A thin steel strip covers the slot of a linear drive and passes through the moving driver. We need a part for each end of the driver that closes the opening round the strip, keeps chips out and holds a felt wiper.

The driver's cover is a channel, open toward the barrel: 14.4 mm wide and 14.4 mm deep inside, 19 mm wide and 16.9 mm high outside. Measured from the channel's floor, the 10 x 0.15 mm strip lies at 15.3 mm outside the driver and drops to between 9.7 and 12.8 mm inside it. A 3 x 10 mm thread-forming screw comes through the 2.5 mm floor, 23 mm from the channel's end; the driver's metal head begins 5.5 mm further in. The felt is 9.6 x 6 x 3 mm and should press 0.7 mm into the strip, just at the channel's end. Speed is up to 3 m/s. 6,000 a year.

The strip may brush this part at speed, and it needs a screw boss, a felt pocket and a passage in one small body. Moulded acetal gives all of that and slides well on steel.

The body is 14 mm wide and fills the channel. A 2 mm flange, 19 mm wide, covers the channel's end, so only a low gap next to the strip is left for the felt to sweep. The side walls are 1.5 mm.

The screw's boss is 6 mm across with a 2.4 mm hole, in which the screw forms its own thread. It stops 9 mm above the floor, under the strip's lowest path at 9.7 mm.

The felt's pocket is 2.8 mm wide for a 3 mm pad, so it grips without glue and a worn pad can be pulled out. It is 4.45 mm deep, which leaves 1.55 mm of felt standing out to bear on the strip. Below the pocket the body is cored out to avoid a thick lump. Walls have 0.5° of draft, and the inner end leans 5° for the mould to shut on.

The model, in build123d:

```python
"""Strip scraper. Origin on its screw's axis, on the channel's floor; y runs toward the driver's end, z toward the barrel.
The constants in _Y count from the axis of the drive's bore, positive away from the slot; WIPER_Z counts from the driver's middle."""

from math import radians, tan
from build123d import *

SLOT_FACE_Y = -21
RECESS_DEPTH = 0.4
STRIP_T = 0.15
STRIP_Y = SLOT_FACE_Y + RECESS_DEPTH
DRIVER_HEAD_W, DRIVER_HEAD_Y = 14, (-21.6, -36)
COVER_W = 19
COVER_L = 101
COVER_Y = -38.5
COVER_SCREW_PITCH = 55
SCRAPER_FLANGE, SCRAPER_WALL, SCRAPER_IN, SCRAPER_DRAFT, SCRAPER_LEAN = 2, 1.6, 5, 0.5, 5
WIPER_W, WIPER_T, WIPER_H, WIPER_PRESS, WIPER_Z = 9.6, 3, 6, 0.7, 49.6  # a felt pad that bears on the strip
WIPER_GRIP = 0.2
WIPER_WALL = 1.2
SCRAPER_BOSS_D, SCRAPER_BOSS_H, SCRAPER_PILOT = 6, 9, 2.4
BASE = (Align.CENTER, Align.CENTER, Align.MIN)


def outline(corners, mode=Mode.ADD):
    """A polygon through (x, y) or (x, y, corner radius), in the open sketch."""
    with BuildSketch(mode=Mode.PRIVATE) as shape:
        with BuildLine():
            Polyline([c[:2] for c in corners], close=True)
        make_face()
        for x, y, radius in (c for c in corners if len(c) > 2):
            fillet(shape.vertices().sort_by_distance((x, y, 0))[0], radius)
    face = shape.sketch.face()
    add(face if face.normal_at().Z > 0 else -face, mode=mode)


def both_sides(half):
    """The corners of an outline that is symmetric about x = 0, from those on the right."""
    return half + [(-x, *rest) for x, *rest in reversed(half)]


SCRAPER_H = DRIVER_HEAD_Y[0] - DRIVER_HEAD_Y[1]
SCRAPER_END = (COVER_L - COVER_SCREW_PITCH) / 2
SCRAPER_MOUTH = Plane((0, -SCRAPER_IN, SCRAPER_H), z_dir=(0, 1, tan(radians(SCRAPER_LEAN))))  # its open end leans, for the mould to shut on
WIPER_AT = WIPER_Z - COVER_SCREW_PITCH / 2
WIPER_TIP_Y = STRIP_Y - STRIP_T + WIPER_PRESS
WIPER_SUNK = WIPER_H - (WIPER_TIP_Y - DRIVER_HEAD_Y[0])


def scraper_room():
    """The way of the strip through the scraper, open toward the driver's head, and the wiper's pocket."""
    with BuildPart() as room:
        with BuildSketch(Plane.XY.offset(SCRAPER_H)):
            half = DRIVER_HEAD_W / 2 - SCRAPER_WALL + 0.1
            outline(both_sides([(half, -2 * SCRAPER_IN), (half, WIPER_AT - WIPER_T / 2 - WIPER_WALL, 0.8)]))
        extrude(amount=SCRAPER_WALL + 0.3 - SCRAPER_H, taper=SCRAPER_DRAFT)
        Cone(SCRAPER_BOSS_D / 2 + 0.15, SCRAPER_BOSS_D / 2, SCRAPER_BOSS_H, align=BASE, mode=Mode.SUBTRACT)
        Cylinder(SCRAPER_PILOT / 2, SCRAPER_H, align=BASE)
        split(bisect_by=SCRAPER_MOUTH)
        with BuildSketch(Plane.XY.offset(SCRAPER_H)):
            with Locations((0, WIPER_AT)):
                Rectangle(WIPER_W, WIPER_T - WIPER_GRIP)
        extrude(amount=-WIPER_SUNK, taper=SCRAPER_DRAFT)
    return room.part


with BuildPart() as scraper:
    with BuildSketch(Plane.XY.offset(SCRAPER_H)):
        outline(both_sides([(DRIVER_HEAD_W / 2, -2 * SCRAPER_IN), (DRIVER_HEAD_W / 2, SCRAPER_END + 1)]))
    extrude(amount=-SCRAPER_H, taper=SCRAPER_DRAFT)
    split(bisect_by=SCRAPER_MOUTH)
    with BuildSketch(Plane.XY.offset(SCRAPER_H)):
        outline(both_sides([(COVER_W / 2, SCRAPER_END), (COVER_W / 2, SCRAPER_END + SCRAPER_FLANGE, 0.6)]))
    extrude(amount=COVER_Y - DRIVER_HEAD_Y[0], taper=SCRAPER_DRAFT)
    with BuildSketch():  # cored out under the wiper's pocket
        outline(both_sides([(WIPER_W / 2, WIPER_AT - WIPER_T / 2, 0.5), (WIPER_W / 2, SCRAPER_END - 0.2, 0.5)]))
    extrude(amount=SCRAPER_H - WIPER_SUNK - SCRAPER_WALL, taper=SCRAPER_DRAFT, mode=Mode.SUBTRACT)
    add(scraper_room(), mode=Mode.SUBTRACT)

result = scraper.part
```
